- Front end of a small servo motor: mounts it on the machine, holds the locating bearing and closes the stator. 20,000 a year.
- Datum: flange face z = 0, shaft's axis, +z to the machine.
- Machine: 55 mm square face, 40 j6 spigot 2.5 high, four M5 screws on a 63 circle at 45°, entered from behind; heads 8.5.
- Bearing 12 × 28 × 8, from z = -4 to -12, entered from the front and held both ways; a 0.2 shim lies on its front. The shaft behind it is 17 across.
- Stator face at z = -27, with a 48.98 pilot 1.75 high. M3 screws at (-23.5, 13.5), (13.5, 23.5), (23.5, -13.5), (-13.5, -23.5) reach 8 past it; a 3 mm dowel at (23.5, 13.5) reaches 6.
- Coil ends reach z = -16.2 at radius 20.6 and -17.1 at radius 18.1, inside a plastic ring 47 across that ends level with them; they need 3 mm of air.
- Loads: 172 N across the bearing, 120 N along it, 3.4 Nm.

The bearing must run true to the machine's spigot, so flange face, spigot and bearing seat are turned in one chucking. The rest is an A380 die casting, which gives the deep room for the coil ends without milling.

That room is cored round a bearing hub and leaves a 5 mm web behind the flange face. The hub stops at z = -14, which keeps the 3 mm of air to the coils.

The seat is 27.99 mm, a light press on the 28 mm bearing. A shoulder with a 24 mm bore stops the bearing at the rear and clears the 17 mm shaft. In front, a groove takes a 1.2 mm retaining ring over the shim.

Behind the 10 mm flange the corners are relieved with a 4.5 mm root radius round each mounting hole, so an 8.5 mm head fits. The rear recess is 49 mm across and 2.5 deep, so the pilot centres but never bottoms. Screw holes are tapped 9.5 deep for 8 mm of engagement, and stay blind.

The part in CadQuery (millimetres):

```python
"""Front shield."""

import math
import cadquery as cq

SIDE = 55
HALF = SIDE / 2
FLANGE_T, FLANGE_R = 10, 2
SPIGOT_D, SPIGOT_H = 40, 2.5
MOUNT_PCD, MOUNT_D = 63, 5.8
PARTING_AT, STUB_W, STUB_H = -4, 1.4, 0.2  # the die's seam round the flange, and the trimmed stubs of its overflows
TOP_STUBS, SIDE_STUBS = ((-19.5, 7), (19.5, 7)), ((20, 6), (-7, 18))  # middle and length of each
SHIELD_L = 27
RELIEF_R, EDGE_R = 4.5, 1.2
MOUNT_AT = MOUNT_PCD / 2 * math.cos(math.radians(45))
LEDGE = MOUNT_AT - RELIEF_R
DRAFT_OUT, DRAFT_IN, DRAFT_PIN = 0.7, 1.3, 2
STOCK, BORE_STOCK, CAST_R = 0.8, 0.5, 0.8
LEAD_IN = 0.5
M3 = 3
M3_CORE = 2.5
DRILL_POINT, HOLE_CHAMFER = 140, 0.3
SCREW_AT = (23.5, 13.5)
TIES = [(-SCREW_AT[0], SCREW_AT[1]), (SCREW_AT[1], SCREW_AT[0]), (SCREW_AT[0], -SCREW_AT[1]), (-SCREW_AT[1], -SCREW_AT[0])]
TIE_TAP = (9.5, 11.5)
DOWELS = [SCREW_AT]  # it clocks the shield on the stator
DOWEL_DEPTH = 6
DOWEL_CORE, DOWEL_DRILLED, DOWEL_REAMED = 2.8, 7, 2.98
FRONT_BEARING = (12, 28, 8, 17.1)
FRONT_BEARING_AT = -4
BORE_GROOVE, BORE_RING_T = (29.4, 1.3), 1.2
SEAT_PRESS = 0.01
SHIM = (20, 27.9, 0.2)  # DIN 988, chosen to take up the locating bearing's end play
FRONT_SHOULDER = FRONT_BEARING_AT - FRONT_BEARING[2]
FRONT_SEAT_D, BORE_RING_AT = FRONT_BEARING[1] - SEAT_PRESS, FRONT_BEARING_AT + SHIM[2]
SPIGOT_BORE, SHOULDER_BORE, HUB_D, HUB_END, SHIELD_WEB = 34, 24, 35, -14, 5
ROOM_D = 48
PILOT_D = 49
PILOT_DEPTH = 2.5
PILOT_LEAD_IN = 0.3


def tan(angle):
    return math.tan(math.radians(angle))


def rounded(corners):
    """A sketch through corners (x, y, radius)."""
    points = [(x, y) for x, y, _ in corners]
    sketch = cq.Sketch().polygon(points + points[:1])
    for x, y, radius in corners:
        if radius:
            sketch = sketch.reset().vertices(cq.selectors.NearestToPointSelector((x, y, 0))).fillet(radius)
    return sketch.reset()


def turned(corners):
    """A round piece from its half section (radius, z, corner radius)."""
    return cq.Workplane("XZ").placeSketch(rounded(corners)).revolve(360, (0, 0, 0), (0, 1, 0))


def section(points):
    """A round piece from its sharp half section (radius, z)."""
    return cq.Workplane("XZ").polyline(points).close().revolve(360, (0, 0, 0), (0, 1, 0))


def plate(height, inset):
    """The flange's rounded rectangle, drawn in by inset."""
    return cq.Sketch().rect(SIDE - 2 * inset, height - 2 * inset).vertices().fillet(FLANGE_R - inset).reset()


def outline(inset):
    """The body's outline, drawn in by inset."""
    half, ledge = HALF - inset, LEDGE - inset
    corner = [(half, ledge, EDGE_R - inset), (ledge, ledge, RELIEF_R + inset), (ledge, half, EDGE_R - inset)]
    far_side = [(x, -y, r) for x, y, r in corner[::-1]] + corner
    return rounded(far_side + [(-x, y, r) for x, y, r in far_side[::-1]])


def drafted(profile, z, depth, angle):
    """A prism from z that narrows along depth (negative is down); profile(inset) is its section."""
    far_end = profile(abs(depth) * tan(angle)).moved(cq.Location(cq.Vector(0, 0, depth)))
    return cq.Workplane("XY", origin=(0, 0, z)).placeSketch(profile(0), far_end).loft(ruled=True)


def blind_hole(d, depth, core, drilled):
    """A tapped or reamed hole from z = 0 down, with its chamfer and the drill's point."""
    return section([(0, 0), (d / 2 + HOLE_CHAMFER, 0), (d / 2, -HOLE_CHAMFER), (d / 2, -depth), (core / 2, -depth), (core / 2, -drilled),
                    (0, -drilled - core / 2 / tan(DRILL_POINT / 2))])


def tapped(depths):
    return blind_hole(M3, depths[0], M3_CORE, depths[1])


def dowel_hole():
    return blind_hole(DOWEL_REAMED, DOWEL_DEPTH, DOWEL_CORE, DOWEL_DRILLED)


def pilot_recess():
    """Takes the stator's pilot; from z = 0 down."""
    r = PILOT_D / 2
    return section([(0, 0), (r + PILOT_LEAD_IN, 0), (r, -PILOT_LEAD_IN), (r, -PILOT_DEPTH), (0, -PILOT_DEPTH)])


def from_behind(tool, z, places):
    """The tool at places on a face that looks toward -z."""
    flipped = tool.rotate((0, 0, 0), (0, 1, 0), 180).val()
    return cq.Workplane("XY", origin=(0, 0, z)).pushPoints(places).eachpoint(lambda loc: flipped.moved(loc))


def cast_spigot(d, top):
    """A spigot with its turning stock, rounded into the face that it stands on."""
    r = d / 2 + BORE_STOCK
    return turned([(0, 0, 0), (r + 2, 0, 0), (r + 2, STOCK, 0), (r + 0.2, STOCK, CAST_R), (r, top, 0), (0, top, 0)])


def shield_casting():
    """The front shield as cast; z = 0 is the flange face."""
    back, spigot_top = -SHIELD_L - STOCK, SPIGOT_H + STOCK
    seat_r, shoulder_r = FRONT_BEARING[1] / 2 - BORE_STOCK, SHOULDER_BORE / 2 - BORE_STOCK
    casting = drafted(lambda inset: plate(SIDE, inset), STOCK, -(FLANGE_T + STOCK), DRAFT_OUT)
    casting = casting.union(drafted(outline, STOCK, back - STOCK, DRAFT_OUT))
    # in front of the seam, top and sides lean the other way
    lean_from = PARTING_AT - (STOCK - PARTING_AT) * tan(DRAFT_OUT) / tan(DRAFT_IN)
    front = drafted(lambda inset: plate(2 * SIDE, inset), lean_from, FLANGE_T, DRAFT_IN).translate((0, -HALF, 0))
    casting = casting.cut(
        cq.Workplane("XY", origin=(0, 0, lean_from)).box(2 * SIDE, 2 * SIDE, FLANGE_T, centered=(True, True, False)).cut(front)
    )
    for turn, stubs in ((90, TOP_STUBS), (0, SIDE_STUBS), (180, [(-middle, length) for middle, length in SIDE_STUBS])):
        for middle, length in stubs:
            stub = cq.Workplane("XY").box(2 * STUB_H, length, STUB_W).translate((HALF, middle, PARTING_AT))
            casting = casting.union(stub.rotate((0, 0, 0), (0, 0, 1), turn))
    casting = casting.union(cast_spigot(SPIGOT_D, spigot_top))
    # cored bearing seat
    recess_r, shoulder = SPIGOT_BORE / 2 - BORE_STOCK, FRONT_SHOULDER + BORE_STOCK
    casting = casting.cut(turned([(0, spigot_top, 0), (recess_r, spigot_top, 0), (recess_r - 0.2, BORE_STOCK, CAST_R), (seat_r, BORE_STOCK, 0),
                                  (seat_r - 0.5, shoulder, CAST_R), (shoulder_r, shoulder, 0), (shoulder_r - 0.2, HUB_END, 0), (0, HUB_END, 0)]))
    # room for the coil ends, cored out round the bearing hub
    room_r = ROOM_D / 2 - (-SHIELD_WEB - back) * tan(DRAFT_IN)
    hub_r = HUB_D / 2 + (-SHIELD_WEB - HUB_END) * tan(DRAFT_PIN)
    return casting.cut(turned([(0, back, 0), (ROOM_D / 2, back, 0), (room_r, -SHIELD_WEB, 1.5), (hub_r, -SHIELD_WEB, 1.5),
                               (HUB_D / 2, HUB_END, CAST_R), (0, HUB_END, 0)]))


seat_r, groove_top = FRONT_SEAT_D / 2, BORE_RING_AT + BORE_RING_T
shield = shield_casting()
# flange face, spigot, bearing seat and ring groove, turned in one chucking
shield = shield.cut(
    section([(SIDE, 0), (SPIGOT_D / 2, 0), (SPIGOT_D / 2, SPIGOT_H - LEAD_IN), (SPIGOT_D / 2 - LEAD_IN, SPIGOT_H), (SPIGOT_BORE / 2, SPIGOT_H), (SPIGOT_BORE / 2, 0),
             (seat_r + LEAD_IN, 0), (seat_r, -LEAD_IN), (seat_r, groove_top), (BORE_GROOVE[0] / 2, groove_top), (BORE_GROOVE[0] / 2, groove_top - BORE_GROOVE[1]),
             (seat_r, groove_top - BORE_GROOVE[1]), (seat_r, FRONT_SHOULDER), (SHOULDER_BORE / 2, FRONT_SHOULDER), (SHOULDER_BORE / 2, HUB_END - 1), (0, HUB_END - 1),
             (0, 2 * SPIGOT_H), (SIDE, 2 * SPIGOT_H)])
)
shield = shield.cut(cq.Workplane("XY", origin=(0, 0, -SHIELD_L)).rect(2 * SIDE, 2 * SIDE).extrude(-SIDE))
shield = shield.cut(from_behind(pilot_recess(), -SHIELD_L, [(0, 0)]))
shield = shield.cut(cq.Workplane("XY").rarray(2 * MOUNT_AT, 2 * MOUNT_AT, 2, 2).circle(MOUNT_D / 2).extrude(SIDE, both=True))
shield = shield.cut(from_behind(tapped(TIE_TAP), -SHIELD_L, TIES))
shield = shield.cut(from_behind(dowel_hole(), -SHIELD_L, DOWELS))

result = shield
```
